Inside the hollow reach shaft of a wafer robot, a 3 mm vacuum hose and four thin wires run up to the arm and twist by 165° each way; this part stands still between them and the shaft, which turns at about two revolutions a second. From the ledge of the plastic holder on which it stands, the holder's 8.94 mm seat reaches up 6 mm, the shaft's 10 mm bore begins at 8 mm, a dry-running bush of 9.08 mm bore turns with the shaft at 142.5 to 148.5 mm, and the arm's beam passes over at 150 mm. The ledge has a 7.5 mm opening for hose and wires, the room is ISO class 3, and 100 robots are built a year.

Hose and wires would wear and shed particles if they rubbed on the turning shaft, so a still tube lines the bore. I cut it from drawn 304 tube of 9 x 0.5 mm. The outside runs in the bush with 0.08 mm of play, is gripped by the holder with 0.06 mm of interference, and stays 0.5 mm clear of the shaft. Common drawn tube is too coarse for these fits, as its outside may be 0.1 mm over or under: at 9.1 mm it jams in the bush, and at 8.9 mm it is loose in the holder. So I order the tube with its outside held to 9 ± 0.03 mm, which leaves 0.05 to 0.11 mm of play and 0.03 to 0.09 mm of interference. The 8 mm bore leaves the 3 mm hose and the wires room to twist.

The tube is free over 136.5 mm between holder and bush. A side force of 10 N in the middle bends it by about 0.02 mm. A plastic tube of the same size, with a modulus near 3 GPa, would bend about 1.5 mm and touch the shaft.

At 149 mm long it ends 0.5 mm above the bush, so the hose never meets the turning bush, and 1 mm below the beam. Hose and wires turn with the arm against this upper rim, and a square cut edge would scrape them. So the bore's upper edge has a polished radius of 0.2 mm. The outer edge at both ends has a chamfer of 0.2 mm, so that it doesn't shave the holder or the bush on its way in. Between radius and chamfer, 0.1 mm of the wall stays flat. The bore's lower edge is left square, as the ledge's 7.5 mm opening keeps hose and wires off it.

The model, in CadQuery:

```python
"""Guard tube. Stands still inside the reach shaft, and keeps the arm's hose and wires off it."""

import cadquery as cq

TUBE_D = 9  # held within 0.03 either way, for the bush and the holder
TUBE_BORE = 8
TUBE_L = 149
EDGE = 0.2  # chamfer of the outer edges, and polished radius of the bore's upper edge

result = cq.Workplane("XY").circle(TUBE_D / 2).circle(TUBE_BORE / 2).extrude(TUBE_L)
result = result.edges(cq.selectors.RadiusNthSelector(-1)).chamfer(EDGE)  # outside, at both ends
result = result.faces(">Z").edges(cq.selectors.RadiusNthSelector(0)).fillet(EDGE)  # hose and wires turn against it
```
